Each of four blades in a rotating cable-stripping head is pushed inward by a long lever, whose tail rides on a cone. Positions are from the pivot, which lies 58 mm from the head's axis; "out" means away from that axis.

- Pivot: 8 mm journal, turning about 8 degrees.
- Front end: works in a 10 mm wide groove of the blade's holder, 175 mm ahead and 5.5 mm out; it slides there under load. The groove's floor lies 178.5 mm ahead.
- Tail: a roller on an M5 screw, 126 mm behind and 21.6 mm in.
- Return spring: 5 mm across, pressing inward 66 mm behind; its foot lies 8 mm in. The cap that holds it lies 8 mm out, from 58 to 74 mm behind.
- Blade force: up to 256 N. Bending shows directly as an error in cutting depth.
- Room: 8.15 mm between side faces. A ring lies 9.5 mm out, from 152 to 167 mm ahead. From there to 171 mm ahead the lever passes a plate, in a slot from 23 mm in to 11 mm out. A stop disc of 43.5 mm radius about the head's axis comes to 28 mm behind. Scrap guides lie 38 mm out. Ahead of the disc, scrap leaves through windows beside the lever, which reach out to 10.5 mm in; with the blades open the lever must stay out of them.
- 600 a year.

The space is narrow but deep, so stiffness has to come from depth. The lever is a flat 8 mm piece of 42CrMo4, laser-cut and faced. Its depth reaches 31.5 mm around the pivot and falls toward the tip, as the bending does.

At the pivot's 10 mm hole the section modulus is about 930 mm³: 256 N x 175 mm / 930 mm³ = 48 MPa. Strength is ample and deflection decides; I expect 0.11 mm at 100 N, to be tested, and dwell at full depth has to remove it.

Near the tip the outer edge stays 8 mm out, under the ring, and rises only behind it. The inner edge runs 47.5 mm from the head's axis, level with the edge of the scrap windows and 4 mm outside the stop disc, and drops toward the roller only behind the disc.

The tip is rounded to 9.96 mm, so it can turn in its groove without much play. It slides there, so it is induction-hardened, and then ground to size, as laser cutting does not hold such a fit. The pivot's hole is reamed for a dry bush, and a 4 mm deep pocket holds the spring's foot.

The part in OpenSCAD (millimetres):

```openscad
// Blade lever.

$fn = 192;
eps = 0.01;

BUSH_D = 10;  // wrapped bush, ISO 3547: outside
RUNNING = 0.02;
LEVER_T = 8;
PIVOT_R = 58;
PIVOT_S = 198;
LEVER_BELLY = -10.5;  // from the pivot; the belly stays out of the scrap windows
LEVER_CREST = 21;
BLADE_TIP_R = 63.5;
TIP_D = 10;
BLADE_TIP_S = 23;
ROLLER_D = 16;
ROLLER_S = 324;
CONE_S = 324;
CONE_R = 27.5;
CONE_ANGLE = 26;
ROLLER_R = CONE_R + (ROLLER_S - CONE_S) * tan(CONE_ANGLE) + ROLLER_D / 2 / cos(CONE_ANGLE);
CAP_S = 264;
SPRING_SEAT = 5.6;
LEVER_SPRING_R0 = 50;

tip = [BLADE_TIP_R - PIVOT_R, BLADE_TIP_S - PIVOT_S];
tail = [ROLLER_R - PIVOT_R, ROLLER_S - PIVOT_S];
seat = CAP_S - PIVOT_S;
ledge = LEVER_SPRING_R0 + 4 - PIVOT_R;

// arm and back are the outer edge before and behind the spring, belly and chin the inner one
arm = [[8, -165], [8, -145, 20], [LEVER_CREST, -68, 40], [LEVER_CREST, 32, 15]];
back = [[-8, 112, 15]];
belly = [[-28, 92]];
waist = [[-29, 46, 10], [LEVER_BELLY, 31, 5]];  // it deepens behind the stop disc
chin = [[LEVER_BELLY, -146, 20], [1.5, -165, 5]];

function xy(c) = [c[0], c[1]];
function unit(v) = v / norm(v);

// The arc that rounds corner p between its neighbours a and b.
function arc(a, p, b, radius) =
    let (
        u = unit(a - p),
        v = unit(b - p),
        half = acos(u * v) / 2,
        centre = p + unit(u + v) * radius / sin(half),
        from = p + u * radius / tan(half) - centre,
        start = atan2(from[1], from[0]),
        turn = (180 - 2 * half) * sign(u[1] * v[0] - u[0] * v[1]),
        steps = ceil(abs(turn) * $fn / 360)
    )
    [for (k = [0 : steps]) centre + radius * [cos(start + turn * k / steps), sin(start + turn * k / steps)]];

// An outline through corners [u, v], or [u, v, radius] where they are rounded.
module outline(corners) {
    n = len(corners);
    polygon([
        for (i = [0 : n - 1])
            let (c = corners[i])
            each len(c) > 2
                ? arc(xy(corners[(i + n - 1) % n]), xy(c), xy(corners[(i + 1) % n]), c[2])
                : [c]
    ]);
}

module side() {
    difference() {
        union() {
            outline(concat(
                [[tip[0] + 3, tip[1]]],
                arm,
                [[ledge, seat - 10, 5], [ledge, seat + 11, 4]],
                back,
                [[tail[0] + 4, tail[1] + 3], [tail[0] - 4, tail[1] - 3]],
                belly,
                waist,
                chin,
                [[tip[0] - 3, tip[1]]]
            ));
            translate(tip) circle(TIP_D / 2 - RUNNING);
            translate(tail) circle(6);
        }
        translate([tip[0] - TIP_D / 2, tip[1] - 6]) square([TIP_D, 3]);
        translate(tail) circle(2.5);  // M5 for the roller
        circle(d = BUSH_D);
    }
}

// Lies flat about its pivot: x outward from the head's axis, y toward the tail.
module head_lever() {
    difference() {
        translate([0, 0, -LEVER_T / 2]) linear_extrude(LEVER_T) side();
        translate([ledge + eps, seat, 0]) rotate([0, -90, 0]) cylinder(d = SPRING_SEAT, h = 4 + eps);
    }
}

head_lever();
```
